This block closes the idler end of a belt-driven slide and holds the belt's tension. Measure x outward from its joint with the 64 mm wide body, z up from the machine bed and y from the middle, to the right as seen from the body. The body's top lies at z = 30 out to y = ±14, slopes to z = 28 at y = ±24 and runs level from there. At the joint it takes M4 screws at y/z -19/23.5 and 19/5, 4 mm dowels at 19/23.5 and -19/5, and two buffers at ±19/14.5, with 4 mm pegs barbed to 4.8 behind a 6.2 mm neck. Each buffer pushes outward with 0.5 kN in an overrun.

A fork 20 high, 18.6 wide and 25.5 long slides along x at z = 14.5, its back 29 mm from the joint. An M5 bolt pulls it outward with 160 N, or 288 N at stall. The fork's upright 19.8 mm axle is loose and must not drop out. Two M5 bed screws stand at x = 23.5, y = ±26. A dust band lies on top at z = 30, held by M3 screws at x = 31, y = ±14. We need 3,000 a year, for dusty indoor use.

The block has to guide a sliding fork, meet the body squarely and stand on the bed. At 3,000 a year a die casting in A380 gives the pockets and bosses in one shot, and only the working faces are machined.

A slide in the die forms the fork's pocket. Four narrow ways are then cut to 20.2 by 19 mm, which leaves the fork 0.1 mm above and below and 0.2 mm each side. The upper and lower ways also cover the axle's ends. A 45° lead-in helps the fork enter.

The bolt's head sits in a recess with 1.6 mm of metal under it. At stall the shear there is 288 / (π x 8.5 x 1.6) = 7 MPa.

Side pockets open toward the bed and leave a flange at the joint, 5.8 mm thick at the buffers' height, thin enough for the buffers' barbs to open behind it. The outside leans 1° and the pockets 1.3° to leave the die. The 15 mm next to the joint step down at the sides, in line with the body.

The part in build123d (millimetres):

```python
"""End block. Here x runs from the block's outer end toward the body: the joint is at x = 39, so the brief's x is 39 - x."""

from math import radians, tan
from build123d import *

WIDTH, HEIGHT, TABLE_TOP = 64, 30, 40
END_L, BODY_L, MOTOR_END_L = 39, 333, 17
MOTOR_END_X = END_L + BODY_L
BELT_Z = 14.5
PITCH = {3: 0.5, 4: 0.7, 5: 0.8}
CLEAR = {3: 3.4, 4: 4.5, 5: 5.5}
LEAD_IN, DRILL_POINT = 0.3, 140
DOWEL_TIGHT = 3.98
REAM_DRILL = 3.8
CROWN_Y = 14
SHOULDER_Y = 24
SHOULDER_Z = 28
PORT_Y = 19
PORT_LOW = 5
PORT_HIGH = 23.5
SCREW_PORTS = [(-PORT_Y, PORT_HIGH), (PORT_Y, PORT_LOW)]
DOWEL_PORTS = [(PORT_Y, PORT_HIGH), (-PORT_Y, PORT_LOW)]
SIDE_PORTS = [(-PORT_Y, BELT_Z), (PORT_Y, BELT_Z)]  # buffers
DRAFT, CORE_DRAFT, CAST_STOCK = 1, 1.3, 0.5  # the upright walls lean to leave the die
BLOCK_HALF, BLOCK_R, END_BLEND, STEP_X = 32.5, 3, 1, 24
FOOT_X, FOOT_Y, FOOT_SEAT_D, FOOT_SEAT_DEEP = 15.5, 26, 9, 3  # M5 screws into the machine bed
PORT_SEAT_D, PORT_SEAT_X, BOLT_SEAT_D, BOLT_SEAT_X = 7.5, 4.5, 9.5, 5.4
POCKET_W, POCKET_H, POCKET_X = 22, 23, 7
WAY_W, WAY_STOCK, WAY_GAP, WAY_SIDE_GAP, WAY_CUT_R, WAY_X, WAY_LEAD_IN = 8, 0.2, 20.2, 19, 5, 7.5, 0.8  # four ways guide the fork
CORE_TOP, CORE_Y = 26, (13.3, 16, 22, 30)
END_CORE_X, FOOT_BOSS = (7, 33.5), 9
STOPPER_SCREW_Y = 14
STOPPER_THREAD = 6
STOPPER_X = (8, MOTOR_END_X + MOTOR_END_L / 2)
X = Vector(1, 0, 0)
Z = Vector(0, 0, 1)
STANDING = (Align.CENTER, Align.CENTER, Align.MIN)
HANGING = (Align.CENTER, Align.CENTER, Align.MAX)


def outline(corners):
    """A polygon through (u, v) or (u, v, corner radius)."""
    points = [c[:2] for c in corners]
    if sum(a[0] * b[1] - a[1] * b[0] for a, b in zip(points, points[1:] + points[:1])) < 0:
        points.reverse()
    with BuildSketch() as sketch:
        Polygon(*points, align=None)
        for u, v, radius in (c for c in corners if len(c) == 3):
            fillet(sketch.vertices().sort_by_distance((u, v, 0))[0], radius)
    return sketch.sketch


def symmetric(half):
    """An outline from its right half."""
    return outline(half + [(-c[0], *c[1:]) for c in reversed(half)])


def holes(points, way, d, depth, lead_in=0, pointed=False):
    """Cuts holes from the points along the way, with a chamfered mouth or a drill's point."""
    for point in points:
        mouth = Plane(point, z_dir=way)
        add(Solid.make_cylinder(d / 2, depth, mouth), mode=Mode.SUBTRACT)
        if lead_in:
            add(Solid.make_cone(d / 2 + lead_in, d / 2, lead_in, mouth), mode=Mode.SUBTRACT)
        if pointed:
            add(Solid.make_cone(d / 2, 0, d / 2 / tan(radians(DRILL_POINT / 2)), mouth.offset(depth)), mode=Mode.SUBTRACT)


def blind_threads(points, way, d, depth):
    """Tapped holes, drilled four pitches deeper than the thread."""
    holes(points, way, d, depth)
    holes(points, way, d - PITCH[d], depth + 4 * PITCH[d], pointed=True)


def at_x(x, spots):
    return [(x, y, z) for y, z in spots]


def both_sides(x, y, z):
    return [(x, -y, z), (x, y, z)]


def foot_holes(x):
    """Two cored, counterbored holes for the screws into the machine bed."""
    seat_z = HEIGHT - FOOT_SEAT_DEEP
    with Locations(*both_sides(x, FOOT_Y, seat_z)):
        Cone(CLEAR[5] / 2, CLEAR[5] / 2 + seat_z * tan(radians(DRAFT)), seat_z, align=HANGING, mode=Mode.SUBTRACT)
        Cone(FOOT_SEAT_D / 2, FOOT_SEAT_D / 2 + 0.2, FOOT_SEAT_DEEP, align=STANDING, mode=Mode.SUBTRACT)


def side_cores(corners):
    """A pair of drafted pockets, open toward the bed."""
    with BuildPart() as cores:
        extrude(outline(corners), CORE_TOP)
        draft(cores.faces() - cores.faces().filter_by(Axis.Z), Plane.XY, CORE_DRAFT)
        fillet(cores.edges().group_by(Axis.Z)[-1], 0.8)
        mirror(about=Plane.XZ)
    return cores.part


def block_skin(x0, x1, height):
    """The casting's drafted outside."""
    with BuildPart() as skin:
        with BuildSketch():
            with Locations(((x0 + x1) / 2, 0)):
                RectangleRounded(x1 - x0, 2 * BLOCK_HALF, BLOCK_R)
        extrude(amount=height, taper=DRAFT)
    return skin.part


def end_block_casting():
    mouth = Plane.YZ.offset(END_L + CAST_STOCK)
    (x0, x1), (y0, _, y2, y3) = END_CORE_X, CORE_Y
    boss0, boss1 = FOOT_X - FOOT_BOSS / 2, FOOT_X + FOOT_BOSS / 2
    shoulders = symmetric([(CROWN_Y, HEIGHT), (SHOULDER_Y, SHOULDER_Z), (WIDTH, SHOULDER_Z), (WIDTH, TABLE_TOP)])
    top, side = WAY_GAP / 2 - WAY_STOCK, WAY_SIDE_GAP / 2 - WAY_STOCK
    quarter = [(side, WAY_W / 2 - 1, 0.5), (POCKET_W / 2, WAY_W / 2 + 1, 2), (POCKET_W / 2, POCKET_H / 2, 2.5),
               (WAY_W / 2 + 1.5, POCKET_H / 2, 2), (WAY_W / 2 - 0.5, top, 0.5)]
    opening = symmetric([(y, -z, r) for y, z, r in reversed(quarter)] + quarter)
    with BuildPart() as pocket:
        extrude(Pos(0, 0, BELT_Z) * (mouth * opening), POCKET_X - END_L - CAST_STOCK)
        draft(pocket.faces() - pocket.faces().filter_by(Axis.X), -mouth, CORE_DRAFT)
        fillet(pocket.edges().group_by(Axis.X)[0], 0.8)
    cores = side_cores([(x0, y0, 1.6), (x1, y0, 1.6), (x1, y3, 1.6), (boss1, y3, 1.6),
                        (boss1, y2, 3.5), (boss0, y2, 3.5), (boss0, y3, 1.6), (x0, y3, 1.6)])
    with BuildPart() as block:
        add(block_skin(0, END_L + 2 * BLOCK_R, HEIGHT))
        fillet(block.edges().group_by(Axis.Z)[-1], END_BLEND)
        split(bisect_by=mouth, keep=Keep.BOTTOM)
        extrude(Plane.YZ.offset(STEP_X) * shoulders, END_L, mode=Mode.SUBTRACT)
        add([pocket.part, cores], mode=Mode.SUBTRACT)
        with Locations(*both_sides(STOPPER_X[0], STOPPER_SCREW_Y, CORE_TOP)):  # bosses of the dust band's screws
            Cone(2.4, 2.7, 7, align=HANGING)
        foot_holes(FOOT_X)
    return block.part


flange = END_L - END_CORE_X[1] + 1
with BuildPart() as block:
    add(end_block_casting())
    split(bisect_by=Plane.YZ.offset(END_L), keep=Keep.BOTTOM)
    with BuildSketch(Plane.YZ.offset(WAY_X)):  # ways of the fork
        with Locations((0, BELT_Z)):
            RectangleRounded(WAY_SIDE_GAP, WAY_GAP, WAY_CUT_R)
    extrude(amount=END_L, mode=Mode.SUBTRACT)
    with BuildSketch(Plane.YZ.offset(END_L)):  # their lead-in
        with Locations((0, BELT_Z)):
            RectangleRounded(WAY_SIDE_GAP + 2 * WAY_LEAD_IN, WAY_GAP + 2 * WAY_LEAD_IN, WAY_CUT_R + WAY_LEAD_IN)
    extrude(amount=-2 * WAY_LEAD_IN, taper=45, mode=Mode.SUBTRACT)
    holes([(0, 0, BELT_Z)], X, BOLT_SEAT_D, BOLT_SEAT_X)
    holes([(0, 0, BELT_Z)], X, CLEAR[5], WAY_X)
    holes(at_x(0, SCREW_PORTS), X, PORT_SEAT_D, PORT_SEAT_X)
    holes(at_x(0, SCREW_PORTS), X, CLEAR[4], END_L)
    holes(at_x(END_L, DOWEL_PORTS), -X, DOWEL_TIGHT, flange, LEAD_IN)
    holes(at_x(END_L, SIDE_PORTS), -X, REAM_DRILL, flange, LEAD_IN)
    blind_threads(both_sides(STOPPER_X[0], STOPPER_SCREW_Y, HEIGHT), -Z, 3, STOPPER_THREAD)

result = block.part
```
